This is one of the two middle boards in the top of a garden table. Four boards lie side by side on cross-bars, and people eat at them and sometimes sit on them. Sizes are from the centre of the board's underside, x across and y along.

- The top is 1,700 mm long. The neighbouring boards' edges are at x = ±100 mm; rain must always be able to run off between.
- Cross-bars lie under it at y = ±530 mm. Through each come two 6 mm wood screws, at x = ±38 mm, reaching 50 mm above the bar.
- Nothing may show on top.
- Legs support it at y = ±575 mm. It carries 750 N at y = ±400 mm, both at once, and sags less than 3 mm.
- Outdoors all year; wood swells up to 2 % across the grain.
- Our planer takes 200 mm.
- 2,000 a year, at low cost.

Low cost and outdoor use point to spruce, planed, crosscut and routed, then pressure-treated so that the cut ends are protected too.

At 184 mm wide the board suits the planer and leaves 8 mm to each neighbour. When both swell by 2 %, 4.3 mm stays open.

The thickness is 60 mm. The screws reach 50 mm in, so 10 mm of wood covers their points. Under the two loads the board bends about 0.7 mm, taking spruce at 9,000 MPa; a 40 mm board would bend 2.4 mm and the screws would come through it.

The four pilot holes are 4 mm wide and 44 mm deep, all from below. The screw's point makes the last 6 mm itself. The edges of both faces are rounded to 4 mm and the corners to 5 mm, so that arms and hands meet no sharp edge.

The part in FreeCAD (millimetres):

```python
"""Inner plank."""

import FreeCAD as App
import Part
from FreeCAD import Vector

LENGTH = 1700
WIDTH = 760
PLANK_T, GAP = 60, 8
PLANK_W = (WIDTH - 3 * GAP) / 4
CORNER = 5  # the board's four corners, seen from above
PLANK_EASE = 4
LEG_T = 50
TRESTLE_Y = 575
BATTEN_W = 40
BATTEN_H = 50
BATTEN_OFFSET = (LEG_T + BATTEN_W) / 2
BATTEN_Y = TRESTLE_Y - BATTEN_OFFSET
PLANK_SCREW_D = 6
PLANK_SCREW_L = 70
PLANK_PILOT = 4
SINK_DEPTH = 30
PLANK_PILOT_DEPTH = PLANK_SCREW_L - (BATTEN_H - SINK_DEPTH) - PLANK_SCREW_D  # the screw's point makes its own way
PLANK_SCREWS = (-38, 38)  # from each plank's middle
PLANK_PILOTS = [(x, y) for y in (-BATTEN_Y, BATTEN_Y) for x in PLANK_SCREWS]

board = Part.makeBox(PLANK_W, LENGTH, PLANK_T, Vector(-PLANK_W / 2, -LENGTH / 2, 0))
upright = [e for e in board.Edges if e.BoundBox.ZLength > PLANK_T / 2]
board = board.makeFillet(CORNER, upright)
rims = [e for e in board.Edges if e.BoundBox.ZLength < PLANK_T / 2]
board = board.makeFillet(PLANK_EASE, rims)

pilots = [
    Part.makeCylinder(PLANK_PILOT / 2, PLANK_PILOT_DEPTH, Vector(x, y, 0))
    for x, y in PLANK_PILOTS
]

result = board.cut(pilots)
Part.show(result)
```
